This plate is the chassis of a benchtop spin coater: it carries spindle drive, drain and electrics, and earths them. Datum: underside, on the spindle axis; front −y; mm.

- It lies on a sheet floor, flat from y −176 to 127, and enters from behind through a gap 244 wide.
- M4 from below: feet (±115.5, −170/98); floor (±55, −155/115); hatch (−57/37, −16/66).
- M4 from above: servo drive (106, 20/84); filter (62, 36/96); rail (2/102, −92); cable stay (−92.5, −22.5/−11.5).
- M3 from above: board (−112/−20, −142/−62); resistor (48.7, 24.2), (27.3, 63.9).
- M5 from below, heads flush: drive posts (±37, −32/96); drain post (−63.7, −36.8); manifold (−102/−70, 113).
- Keep clear for service: 66 round on the axis, joined to 72 × 102, corners 12, centred (−14, 33).
- Machine up to 14 kg; 300 a year.

The plate must be stiff, light and conductive, and take 33 fasteners. I use aluminium 6061-T6, 6.35 mm thick and left bare, so that whatever is screwed down is earthed through it. Steel of the same thickness would weigh 2.1 kg more.

The thickness suits the screws. An M4 thread right through has nine turns, so no nuts are needed. The M5 countersinks go 2.9 mm deep and leave 3.5 mm of metal under each head. They are on the underside because the plate lies flat on the floor.

It is 242 mm wide, 1 mm less per side than the gap it enters by, and 300 mm long, from y −176 to 124. The corners have a 4 mm radius. Outline and service opening are cut by laser; the holes are then drilled, tapped and countersunk in a jig.

CAD program (build123d, mm):

```python
"""Base plate."""

import math
from build123d import *

def sin(angle):
    return math.sin(math.radians(angle))


def cos(angle):
    return math.cos(math.radians(angle))


def on_circle(diameter, *angles):
    return [(diameter / 2 * cos(a), diameter / 2 * sin(a)) for a in angles]


def on_corners(width, depth, x=0, y=0):
    return [(x + i * width / 2, y + j * depth / 2) for j in (-1, 1) for i in (-1, 1)]


DOWN = (0, 0, -1)
RIGHT = (1, 0, 0)
AFT = (0, 1, 0)
CLEAR = {2: 2.4, 3: 3.4, 4: 4.5, 5: 5.5}
SUNK_HEAD = 2.24  # times the size, ISO 10642
SHEET = 1.52
TUB_Z = 15
FEET = [(i * 115.5, y) for y in (-170, 98) for i in (-1, 1)]
BASE_T, BASE_W, BASE_R, BASE_FRONT, BASE_REAR = 6.35, 242, 4, -176, 124
BASE_Z = TUB_Z + SHEET
BASE_TOP = BASE_Z + BASE_T
BASE_SCREWS = on_corners(110, 270, y=-20)
ACCESS_D, ACCESS_W, ACCESS_L, ACCESS_R, ACCESS_MIDDLE = 66, 72, 102, 12, (-14, 33)  # opening under seal block and belt
HATCH_W = 106
HATCH_R = 6
HATCH_MIDDLE = (-10, 25)
HATCH_SCREWS = on_corners(HATCH_W - 2 * HATCH_R, 82, *HATCH_MIDDLE)
POST_H = 46
PLATE_T = 7.94
PLATE_Z = BASE_TOP + POST_H
PLATE_TOP = PLATE_Z + PLATE_T
PLATE_W = 90
PLATE_D = 144
PLATE_Y = 32
POSTS = on_corners(PLATE_W - 16, PLATE_D - 16, y=PLATE_Y)
DRAIN_CIRCLE, DRAIN_ANGLE = 147, 210
(DRAIN_X, DRAIN_Y), = on_circle(DRAIN_CIRCLE, DRAIN_ANGLE)
MANIFOLD_X, MANIFOLD_Y = -86, 155
MANIFOLD_FEET = [(i * 16, -42) for i in (-1, 1)]
DRIVE_X = 98
DRIVE_Y = 112
DRIVE_FEET = [(DRIVE_X + 8, DRIVE_Y - y) for y in (28, 92)]
FILTER_X = 62
FILTER_Y = 66
FILTER_PITCH = 60
RESISTOR_X = 38
RESISTOR_Y = 44
RESISTOR_HOLES = on_corners(21.4, 39.7)[1:3]
RAIL_X = 52
RAIL_Y = -92
RAIL_SCREWS = [(RAIL_X + i * 50, RAIL_Y) for i in (-1, 1)]
BOARD_X = -66
BOARD_Y = -102
BOARD_W = 100
BOARD_D = 88
BOARD_HOLES = on_corners(BOARD_W - 8, BOARD_D - 8)
STAY_W = 22
STAY_HOLES = [(-8.5, i * STAY_W / 4) for i in (-1, 1)]
STAYS = [(PLATE_W / 2, -15, PLATE_TOP), (-84, -17, BASE_TOP)]
PLATE_STAY_SCREWS, BASE_STAY_SCREWS = ([(x + u, y + v) for u, v in STAY_HOLES] for x, y, _ in STAYS)
FILTER_SCREWS = [(FILTER_X, FILTER_Y + i * FILTER_PITCH / 2) for i in (-1, 1)]
RESISTOR_SCREWS = [(RESISTOR_X + x, RESISTOR_Y + y) for x, y in RESISTOR_HOLES]
MANIFOLD_SCREWS = [(MANIFOLD_X + x, MANIFOLD_Y + y) for x, y in MANIFOLD_FEET]
BASE_M4 = FEET + BASE_SCREWS + HATCH_SCREWS + DRIVE_FEET + FILTER_SCREWS + RAIL_SCREWS + BASE_STAY_SCREWS
BASE_M3 = [(BOARD_X + x, BOARD_Y + y) for x, y in BOARD_HOLES] + RESISTOR_SCREWS
BASE_SUNK = [*POSTS, (DRAIN_X, DRAIN_Y), *MANIFOLD_SCREWS]


def facing(point, way, x_dir=None):
    """The place at point whose z runs along way."""
    return Plane(point, x_dir=x_dir or (AFT if way[0] else RIGHT), z_dir=way).location


def access():
    """The opening in floor and base plate through which seal block and belt come off."""
    with BuildSketch(mode=Mode.PRIVATE) as opening:
        Circle(ACCESS_D / 2)
        with Locations(ACCESS_MIDDLE):
            RectangleRounded(ACCESS_W, ACCESS_L, ACCESS_R)
    return opening.sketch


with BuildPart() as base:
    with BuildSketch():
        with Locations((0, BASE_FRONT)):
            RectangleRounded(BASE_W, BASE_REAR - BASE_FRONT, BASE_R, align=(Align.CENTER, Align.MIN))
        add(access(), mode=Mode.SUBTRACT)
    extrude(amount=BASE_T)
    with Locations((0, 0, BASE_T)):
        with Locations(*BASE_M4):
            Hole(2)
        with Locations(*BASE_M3):
            Hole(1.5)
    with Locations(*[facing((x, y, 0), DOWN) for x, y in BASE_SUNK]):
        CounterSinkHole(CLEAR[5] / 2, SUNK_HEAD * 5 / 2, counter_sink_angle=90)

result = base.part
```
